Between the roll and the harness, a winding machine leads its tape round a free-turning roller, with the sticky side against it when winding in reverse. The roller runs on a fixed, nickel-plated steel pin with a 4.94 mm journal, between a collar 7.8 mm across and a 7 mm washer that stand 28.8 mm apart, and the pin orbits at a radius of 42 mm at 500 rpm. Tape is 5 to 25 mm wide and may pull with 20 N on each side of the roller, and runs at up to 0.65 m/s; lint and glue are about, oil is not wanted near the tape, and 200 rollers are needed a year.

The glue is the difficulty: on a smooth roller, tape would stick and wrap round. I cut 46 rings of 90° vee grooves into the surface, 0.25 mm deep and 0.6 mm apart, so that the glue touches only the crests between them, which are 0.1 mm wide, a sixth of the pitch. At 0.3 mm deep the grooves would meet in knife edges, and the slightest overcut would take the diameter below 7 mm.

Brass C360 turns and knurls easily. With both strands pulling the same way the load is 40 N, and the pressure in the bore 40/(4.94 × 28.5) = 0.28 MPa. That is low, but with the tape at 0.65 m/s the bore rubs at 0.65 × 5/7 = 0.46 m/s, or 1.67 × 10⁶ mm an hour. Dry leaded brass on steel loses about 6 × 10⁻⁷ mm³ per newton and millimetre, so full load would take 40 × 1.67 × 10⁶ × 6 × 10⁻⁷ = 40 mm³ an hour, or 0.09 mm all round the bore. Nickel plating is no help: in the bore it would rub on the pin's nickel and gall.

So brass can't run dry here, plated or not. I make the roller of acetal with 20% PTFE, unplated, which bears the 0.28 × 0.46 = 0.13 MPa m/s without oil.

A length of 28.5 mm leaves 0.3 mm of end play and 1.75 mm beside the widest tape. The bore is 5 mm, for 0.06 mm of play. An outside diameter of 7 mm leaves a 1 mm wall, or 0.75 mm under the grooves, and keeps the roller to about 0.7 g, so at full speed it pulls on its pin with only 0.08 N. Both ends are chamfered by 0.3 mm.

The model, in build123d:

```python
"""Tape roller."""

from build123d import *

SHAFT_EDGE = 0.3
POST_D = 5
TAPE_ROLLER_D = 7
TAPE_ROLLER_L = 28.5
GROOVE_DEPTH = 0.25
GROOVE_PITCH = 0.6
GROOVES = 46
UP = (Align.CENTER, Align.CENTER, Align.MIN)


def turned(steps, start=0, edge=SHAFT_EDGE, lead_in=None):
    """A shaft along Z through (diameter, end) steps, chamfered at both ends; lead_in is a larger chamfer at the last."""
    with BuildPart() as shaft:
        for d, end in steps:
            with Locations((0, 0, start)):
                Cylinder(d / 2, end - start, align=UP)
            start = end
        for end, size in ((0, edge), (-1, lead_in or edge)):
            chamfer(shaft.edges().filter_by(GeomType.CIRCLE).sort_by(Axis.Z)[end], size)
    return shaft.part


with BuildPart() as roller:
    add(turned([(TAPE_ROLLER_D, TAPE_ROLLER_L)]))  # acetal with 20% PTFE, which runs dry on the pin
    Hole(POST_D / 2)
    # 90 degree vee grooves, so that the tape's glue touches only the crests between them
    with BuildSketch(Plane.XZ):
        with Locations((TAPE_ROLLER_D / 2, TAPE_ROLLER_L / 2)), GridLocations(0, GROOVE_PITCH, 1, GROOVES):
            RegularPolygon(GROOVE_DEPTH, 4)
    revolve(axis=Axis.Z, mode=Mode.SUBTRACT)

result = roller.part
```
